Each end of a vacuum gripper's hollow bars needs closing airtight against 0.08 MPa of suction. The bar's end face is 130 × 48 mm, with four M5 threads at 58 mm and 17 mm from its centre, and its chamber is 36 mm high; a flat rubber gasket lies between. People work next to the moving gripper, so its ends should be blunt, free of standing screw heads and easy to see against brown cardboard, and they should weigh little, as they hang at the end of a robot arm. With 150 grippers a year, 600 are needed.

The outline is that of a flat bar and the inside is one plain pocket, so the cap is milled from 6061-T6, with no mould or die to pay for. Blue anodising makes it stand out against cardboard.

It covers the whole 130 × 48 mm end and is 16 mm thick. A pocket of 100 × 36 mm, 12 mm deep, opens toward the chamber and takes out about 0.12 kg a cap. The 4 mm floor that remains sees roughly 0.5 × 0.08 × 36² / 4² = 3 MPa from the suction.

Round the pocket, a flat rim at least 6 mm wide presses on the gasket. The four M5 screws sit at its corners, outside the pocket, so they don't open a leak. Their heads are sunk 5.5 mm, below the outer face. The outline's four corners are rounded to 2 mm. That alone would leave the edges round the outer face square, and the end wouldn't be blunt where it can strike someone. So these edges are rounded to 1.5 mm too, which still leaves 0.75 mm of flat face beside the screws' counterbores.

The model, in CadQuery:

```python
"""Bar end cap."""

import cadquery as cq

BAR_W = 130
BAR_H = 48
END_CAP_T = 16
BAR_FLOOR = 6
END_CAP_FLOOR = 4
END_CAP_EDGE = 1.5  # radius round the outer face
BAR_PORT = (58, 17)
CLEAR = {2.5: 2.9, 3: 3.4, 4: 4.5, 5: 5.5, 6: 6.6, 8: 9, 10: 11, 12: 13.5, 16: 17.5}
HEAD = {2.5: 4.5, 3: 5.5, 4: 7, 5: 8.5, 6: 10, 8: 13, 10: 16, 12: 18, 16: 24}

pocket = (
    cq.Workplane("XY")
    .rect(2 * BAR_PORT[0] - 16, BAR_H - 2 * BAR_FLOOR)
    .extrude(END_CAP_T - END_CAP_FLOOR)
    .edges("|Z")
    .fillet(6)
)

cap = (
    cq.Workplane("XY")
    .rect(BAR_W, BAR_H)
    .extrude(END_CAP_T)
    .edges("|Z")
    .fillet(2)
    .faces(">Z")
    .edges()
    .fillet(END_CAP_EDGE)  # blunt toward people
    .cut(pocket)
    .faces(">Z")
    .workplane(origin=(0, 0, END_CAP_T))
    .rarray(2 * BAR_PORT[0], 2 * BAR_PORT[1], 2, 2)
    .cboreHole(CLEAR[5], HEAD[5] + 1, 5.5)
)

result = cap
```
